Covers on the coating machine's frame screw to small tabs set into the frame's openings. There are 18 on each machine, so 450 a year, and I want one design for all of them.

Twelve sit in corners, where two steel tubes meet at a right angle, with a fillet weld between them. Six have only a single tube along one edge. They occur in all four orientations, parallel to the cover.

Take the two edges of the opening as datum. The cover's M6 screw is 28 mm from both. It goes into a bought U-shaped clip nut, which is pushed over the tab's free edge. The clip fits sheet 3 mm thick and has its thread 12 mm in from that edge. It must be able to shift a little, since welded frames vary.

Someone leaning on a cover can load one tab with 200 N, square to its face. Dry indoor air.

A flat square with one corner cut off does this job: 39 x 39 x 3 mm, laser-cut from mild steel S235, welded to the frame and powder coated with it.

The side length follows from the screw, the clip and the clip's play, 28 + 12 - 1 = 39 mm. The thickness is what the clip grips. As the hole lies on the diagonal, 28 mm from both welded edges, the same piece turned by quarter turns suits every corner, and the clip can go on from either free edge.

The corner between the two welded edges is cut off, 6 x 6 mm, as a square one would land on the fillet weld between the tubes. A 3 mm fillet would then hold the tab 1.5 mm off both of them, more than the screw's play.

The hole is 8 mm, which leaves an M6 screw 1 mm all round. With a side of 40 mm the clip couldn't use all of that: its bend would already lie against the free edge, so the thread couldn't move further in. At 39 mm the bend stands 1 mm off that edge, and the clip can follow the cover 1 mm every way.

The worst place is a tab held along one edge only. There 200 N x 28 mm = 5.6 N m bends a root 39 - 6 = 33 mm wide and 3 mm thick, which makes 113 MPa. S235 yields at 235, so the tabs need no rib or fold.

CAD program (OpenSCAD, mm):

```openscad
// Panel tab.

$fn = 96;

TAB = 39;  // leaves the clip's bend 1 mm off the free edge
TAB_T = 3;
TAB_HOLE = 28;
TAB_CORNER = 6;  // cut off, to clear the weld between the tubes
eps = 0.01;

difference() {
    linear_extrude(height = TAB_T)
        polygon([[TAB_CORNER, 0], [TAB, 0], [TAB, TAB], [0, TAB], [0, TAB_CORNER]]);
    translate([TAB_HOLE, TAB_HOLE, -eps])
        cylinder(d = 8, h = TAB_T + 2 * eps);
}
```
